A welded stand for a travelling robot has ten posts, each resting on one levelling screw. This part closes the foot of a post and passes its load to the screw.

- Post: steel box tube 76.2 x 101.6 mm, wall 3.2 mm, cut square.
- Screw: M20, upright on the post's centreline. Its countersunk head sits in the underside of a floor plate and it is free to turn. Two M20 lock nuts, 10 mm high, sit on it between the floor plate and this part: they serve to turn it, and then lock it. Its end may rise into the post.
- Turning the screw must raise or lower the post.
- Load in a crash of the robot: 13 kN down, 8 kN up.
- Dry floor, powder dust.
- 1,000 a year.

The screw turns and the post must climb on it, so the thread belongs in this part. It is a plate of S235, which welds to the post, laser-cut and then drilled and tapped M20 through its middle.

At 92 x 120 mm it stands out 7.9 and 9.2 mm beyond the tube, which leaves a ledge for a fillet weld all round.

The thickness is 19.05 mm, close to one screw diameter of thread. Taken as a strip across the tube's 73 mm span, less the hole, it sees 13,000 × 73 / 4 over 100 × 19.05² / 6, or 39 MPa. The corners are rounded to 4 mm.

CAD program (build123d, mm):

```python
"""Sole. To level, the screw's two nuts are jammed together and turned with a spanner, then run back against floor plate and sole."""

from build123d import *

HEAVY_T = 19.05
SOLE = (92, 120)


def top(z):
    return Plane.XY.offset(z)


def holes(face, points, d, depth, sink=None, cone=None):
    """Holes into a face, with a counterbore (across, deep) and a 90 degree countersink or lead-in."""
    mouth = sink[0] if sink else d
    steps = [(cone, 0), (mouth, (mouth - cone) / 2)] if cone else [(mouth, 0)]
    steps += [(mouth, -sink[1]), (d, -sink[1])] if sink else []
    tool = turned([(0, 0), *steps, (d, -depth), (0, -depth)])
    add([tool.moved(face.location * Pos(*p)) for p in points], mode=Mode.SUBTRACT)


def chamfered(profile):
    """The corners (radius, z) of a turned section given as (diameter, z) or (diameter, z, chamfer)."""
    corners, out = [Vector(p[0] / 2, p[1]) for p in profile], []
    for k, p in enumerate(profile):
        here = corners[k]
        near = (corners[k - 1], corners[(k + 1) % len(corners)])
        out += [here + (n - here).normalized() * p[2] for n in near] if len(p) > 2 else [here]
    return [(round(p.X, 4), round(p.Y, 4)) for p in out]


def turned(profile, at=Plane.XY):
    """A solid of revolution about the z axis of a plane."""
    return Solid.revolve(Face(Wire.make_polygon([(r, 0, z) for r, z in chamfered(profile)])), 360, Axis.Z).moved(at.location)


def plate(size, t, radius=0):
    """A flat blank on z = 0."""
    with BuildPart(mode=Mode.PRIVATE) as blank:
        with BuildSketch():
            RectangleRounded(*size, radius) if radius else Rectangle(*size)
        extrude(amount=t)
    return blank.part


STUD_D = 20

with BuildPart() as sole:
    add(plate(SOLE, HEAVY_T, 4))
    holes(top(HEAVY_T), [(0, 0)], STUD_D, HEAVY_T)

result = sole.part
```
